On the tail of a field robot hangs a welded cage with fertilizer bins on top and spreaders inside. This is its front upright, one on each side.

Heights are from the ground. The post ends under the bins' rim at 846. At the bottom its front face stops at 392, where a 25 mm square tube carries on down and to the rear, 37.5° from plumb. A mounting post of the same tube is welded to its front face from 585 upward, and takes the bolts to the robot in 12 mm cross holes at 666 and 785. With full bins each side of the cage brings 180 N m into that region. The cage's foot may also hit a clod at 263, with 300 N toward the rear. It's wet, and there is fertilizer everywhere. 60 a year, please.

Two load cases decide the section. I try 25 mm square tube with a 2 mm wall, since it meets both neighbours face to face. It has 1,230 mm³.

At the bolts, 180 N m would bend this post alone with 146 MPa. The mounting post is welded along its front, and the two together are 50 deep and keep about 2,800 mm³ even at the bolt holes, so the stress falls to 64 MPa. Below 585 the post is on its own. A clod at 263 acts 322 mm lower: 300 N gives 97 N m, or 79 MPa. Both suit S235.

The top is cut square, to go under the rim. The bottom is cut at 18.75°, half the bend, so that the slanting tube meets it with the same outline all round. Along its middle line it is 450 mm long.

There are no holes in it to let fertilizer in. It is sawn, welded into the cage and powder coated with it.

CAD program (CadQuery, mm):

```python
"""Cage front post, lying along x with the middle of its length at the origin; its top is at -x, and its front face looks toward -y."""

import math
import cadquery as cq

TUBE = 25
TUBE_WALL = 2
CAGE_FRONT = 653
CAGE_Z = 263
KNEE_Z = 392
HEEL_X = 752
RIM_Z = 846

KNEE = math.degrees(math.atan2(HEEL_X - CAGE_FRONT, KNEE_Z - CAGE_Z))
MITRE = TUBE / 2 * math.tan(math.radians(KNEE / 2))
LENGTH = RIM_Z - KNEE_Z - MITRE  # along the middle line

bore = (
    cq.Workplane("YZ")
    .rect(TUBE - 2 * TUBE_WALL, TUBE - 2 * TUBE_WALL)
    .extrude(LENGTH, both=True)
    .edges("|X")
    .fillet(TUBE_WALL / 2)
)

result = (
    cq.Workplane("XY")
    .polyline([
        (-LENGTH / 2, -TUBE / 2),
        (LENGTH / 2 + MITRE, -TUBE / 2),
        (LENGTH / 2 - MITRE, TUBE / 2),
        (-LENGTH / 2, TUBE / 2),
    ])
    .close()
    .extrude(TUBE / 2, both=True)
    .edges("|X")
    .fillet(1.5 * TUBE_WALL)
    .cut(bore)
)
```
